Design a flanged rail wheel for a 20 t cart. Distances run outward from the shaft collar that the wheel is pressed against.

- Axle 175 above the rail head. The head's inner side is at 62.5 and it is 51 wide. The groove inside it is 45 wide and 35 deep. Leave 5 to 6 mm of side play.
- Shaft seat: 100.08 in diameter, 85 long. Key 28 × 16 × 70, 10 deep in the shaft, centred at 42.5.
- A fixed bearing housing, 170 in diameter, ends at 93.
- The beam's walls are at −50 and 130.

Load 95 kN at 12 m/min. Torque up to 2.7 kN m if this wheel alone grips. Scrap lies on the rail.

Our lathe stops at 350 mm diameter. We need 48 a year, with no pattern above €5,000.

The axle height fixes a 350 mm tread. On a 51 mm head, 95 kN gives a line pressure of about 620 MPa. I choose cast 42CrMo4, hardened right through to 36 HRC, with a tensile strength near 1,100 MPa. Rim, disc and hub are 30 to 32 mm thick, so they harden alike.

The tread is 65 wide and starts at 57, which gives 5.5 mm of play. The flange is 25 thick and 22 high, with a 10° face and a 5 mm root radius. The disc's middle is at 74, only 14 mm from the rail's middle. Facing the hub to 85 keeps it 8 mm from the housing.

If the press fit carried nothing, the key would bear 54 kN on 42 × 6 mm, or 214 MPa. The keyway's corners have 0.6 mm radii.

At 394 mm over the flange the wheel is too large for the lathe. Six 9 mm holes in the disc screw it to the mill's table. The tread is ground after hardening.

The model, in OpenSCAD:

```openscad
// Wheel.

$fn = 96;

CLEAR_8 = 9;  // ISO 273 clearance hole
WHEEL_D = 350;
GAUGE = 1435;  // 24 kg/m rail, between the heads
GAUGE_PLAY = 5.5;
HUB_Y = 655;
HUB_L = 85;
HUB_D = 160;
WHEEL_BORE = 100;
DISC_Z = 90;  // the disc's cast face
HUB_FACE_D = 190;  // the faced recess that runs 8 clear of the housing
FLANGE_H = 22;
FLANGE_T = 25;
FLANGE_LEAN = 10;
TREAD_W = 65;
TREAD_Z = GAUGE / 2 - GAUGE_PLAY - HUB_Y;  // where the tread begins, from the hub's inner face
RIM_T = 30;
DISC_T = 32;
DISH_LEAN = 10;
ROOT_R = 5;
CAST_R = 8;
CLAMP_PCD = 230;  // the wheel is too large for the lathe, so it is screwed to the mill's table
CLAMP_HOLES = 6;
WHEEL_KEY = [28, 16, 70, 10, 6.4];
KEYWAY_R = 0.6;

RIM_Z = [TREAD_Z - FLANGE_T, TREAD_Z + TREAD_W];
RIM_R = WHEEL_D / 2 - RIM_T;
eps = 0.01;

// The corner p between a and b, rounded to radius r, as a list of points.
function rounded(a, p, b, r, steps = 8) =
    let (
        u = (a - p) / norm(a - p),
        v = (b - p) / norm(b - p),
        half = acos(u * v) / 2,
        centre = p + (u + v) / norm(u + v) * r / sin(half),
        from = p + u * r / tan(half) - centre,
        start = atan2(from[1], from[0]),
        sweep = sign(u[1] * v[0] - u[0] * v[1]) * (180 - 2 * half)
    )
    [for (i = [0 : steps])
        let (t = start + sweep * i / steps)
        centre + r * [cos(t), sin(t)]];

// The faces that stay as cast: down the hub, across the disc and up the rim; then the dish that takes the outer housing.
back = DISC_Z - DISC_T;
inner = [
    [HUB_D / 2, 0],
    [HUB_D / 2 + back * tan(DISH_LEAN), back],
    [RIM_R - (back - RIM_Z[0]) * tan(DISH_LEAN), back],
    [RIM_R, RIM_Z[0]]
];
outer = [
    [RIM_R, RIM_Z[1]],
    [RIM_R - (RIM_Z[1] - DISC_Z) * tan(DISH_LEAN), DISC_Z]
];

module section() {
    r = WHEEL_BORE / 2;
    tread = WHEEL_D / 2;
    tip = WHEEL_D / 2 + FLANGE_H;
    flange = [tip, TREAD_Z - FLANGE_H * tan(FLANGE_LEAN)];
    root = [tread, TREAD_Z];
    tread_end = [tread, RIM_Z[1] - 2];
    recess = [HUB_FACE_D / 2, DISC_Z];

    polygon(concat(
        [[r, 1], [r + 1, 0], inner[0]],
        rounded(inner[0], inner[1], inner[2], CAST_R),
        rounded(inner[1], inner[2], inner[3], CAST_R),
        [inner[3], [tip - 2, RIM_Z[0]], [tip, RIM_Z[0] + 2], flange],
        rounded(flange, root, tread_end, ROOT_R),
        [tread_end, [tread - 2, RIM_Z[1]], outer[0]],
        rounded(outer[0], outer[1], recess, CAST_R),
        [recess, [HUB_FACE_D / 2, HUB_L], [r, HUB_L]]
    ));
}

module hub_keyway(key, d, z0, z1, corner) {
    translate([0, 0, z0 - eps])
        linear_extrude(z1 - z0 + 2 * eps)
            offset(r = corner) offset(delta = -corner)
                translate([0, -key[0] / 2])
                    square([d / 2 + key[4], key[0]]);
}

// Single-flange crane wheel: a normalised casting, quenched and tempered right through before it is ground. Origin: the hub's inner face.
module wheel() {
    difference() {
        rotate_extrude($fn = 192) section();

        hub_keyway(WHEEL_KEY, WHEEL_BORE, 0, HUB_L, KEYWAY_R);

        for (k = [0 : CLAMP_HOLES - 1])
            rotate([0, 0, 30 + 360 * k / CLAMP_HOLES])
                translate([CLAMP_PCD / 2, 0, back - eps])
                    cylinder(d = CLEAR_8, h = DISC_T + 2 * eps);
    }
}

wheel();
```
